In a pneumatic tape feeder this lever passes the air cylinder's stroke to the feed linkage, and lets an operator index by thumb when there is no air.

It turns 21 degrees on a 5.95 mm shoulder, the datum (x forward, y up). Its neighbours:
- cylinder rod and film link, on a 4.95 mm shoulder at (-9, -26)
- feed link, on the far side, on a pin with a 3 mm rivet shank at (-2.5, -14)
- film roller, on the near side, on a pin with the same shank at (-16.5, 28.5)

The rod pushes forward with up to 39 N, four times a second. Indexing by hand takes about 0.6 Nm at the pivot, an estimate; the thumb comes from above, on the near side. Between the feed link and the rod's end there is 1.9 mm for the lever. Light grease, dry indoor air, 3,000 a year.

Everything pivots in one plane, so the lever is flat sheet: 1.5 mm in a 1.9 mm gap leaves 0.2 on each side. The rivet holes are countersunk on the side away from each pin, so the set tails stay flush and do not rub in that gap.

The feed link sits at about half the rod's radius and carries up to 39 x 27.5/13.4 = 80 N, at the end of the stroke. Four strokes a second would wear soft eyes, so I use stainless 420, laser-cut, bent and drilled soft, then hardened to 48 HRC and ground in the 6 and 5 mm eyes.

For the thumb, a tab 11.2 mm wide is bent up from the upper edge toward the near side. Pressed square, it works on an arm of 15.7 mm, so 0.6 Nm takes 600/15.7 = 38 N. At the tab's tip, 10.2 mm from the middle of the sheet, that bends it with 38 x 10.2/4.2 = 92 MPa, which is safe in this steel.

CAD program (build123d, mm):

```python
"""Manual lever."""

from math import atan2, degrees, radians, tan
from build123d import *

T = 1.5  # levers and links
HOOK_T = 3
JOURNAL_D = 5
PIVOT_D = 6
SHANK_D = 3
LEVER, LEVER_PIN, LEVER_ROLLER = Vector(185, 60), Vector(182.5, 46), Vector(168.5, 88.5)
ROD_PIN = Vector(176, 34)


def heading(v):
    return degrees(atan2(v.Y, v.X))


def at(p, z=0, angle=0):
    return Location((p.X, p.Y, z), (0, 0, angle))


def under(p, z=0, angle=0):
    return at(p, z, angle) * Rot(180, 0, 0)


def outline(*corners):
    """A polygon; each corner is (x, y) or (x, y, radius)."""
    points, arcs, ends = [Vector(c[:2]) for c in corners], [], []
    for k, (p, corner) in enumerate(zip(points, corners)):
        back, on = (points[k - 1] - p).normalized(), (points[(k + 1) % len(points)] - p).normalized()
        run = corner[2] / tan(radians(back.get_angle(on)) / 2) if len(corner) == 3 else 0
        ends += [p + back * run, p + on * run]
        if run:
            arcs.append(Edge.make_tangent_arc(ends[-2], -back, ends[-1]))
    face = Face(Wire(arcs + [Edge.make_line(a, b) for a, b in zip(ends[1::2], ends[2::2] + ends[:1])]))
    return face if face.normal_at().Z > 0 else -face


def oblong(x0, y0, x1, y1, *radius):
    return outline((x0, y0, *radius), (x1, y0, *radius), (x1, y1, *radius), (x0, y1, *radius))


def holes(d, *places):
    with Locations(*places):
        Hole(d / 2)


def rivet_seats(d, *places, sink=0.5):
    """Holes countersunk for a flush rivet tail."""
    with Locations(*places):
        CounterSinkHole(d / 2, d / 2 + sink, HOOK_T + 1, 90)


def bend(plane, a, b, t, angle, leg=0, corner=0, inside=1):
    """Bends the sheet that lies on plane at its edge a-b, with an inner radius of inside x t, on to the left of a-b. Gives the plane at the end of the leg."""
    a, b = Vector(a), Vector(b)
    edge, width = plane.location * at(a, 0, heading(b - a)), (b - a).length
    centre = Pos(0, 0, (inside + 1) * t if angle > 0 else -inside * t)
    revolve(edge * Rot(90, 0, 0) * oblong(0, 0, width, t).face(), Axis((0, 0, 0), (angle, 0, 0)).located(edge * centre), abs(angle))
    after = edge * centre * Rot(angle, 0, 0) * centre.inverse()
    if leg:
        tip = (corner,) if corner else ()
        extrude(after * outline((0, 0), (width, 0), (width, leg, *tip), (0, leg, *tip)), t)
    return Plane(after * Pos(0, leg))


with BuildPart() as lever:
    extrude(outline((-14, -30.5, 4), (-4.5, -30.5, 4), (6, -14, 10), (8, 2, 10), (8, 16, 8), (0, 22.5), (-10, 27.5), (-13.5, 32.5, 3), (-20.5, 32.5, 3.5),
                    (-20.5, 25.5, 3), (-4, 14, 5), (-8, 2, 10), (-8, -14, 15), (-14, -23, 4)), T)
    holes(PIVOT_D, (0, 0))
    holes(JOURNAL_D, ROD_PIN - LEVER)
    rivet_seats(SHANK_D, at(LEVER_PIN - LEVER, T), under(LEVER_ROLLER - LEVER))
    bend(Plane.XY, (-10, 27.5), (0, 22.5), T, 90, 7.2, 1.5, inside=1.5)  # thumb tab

result = lever.part
```
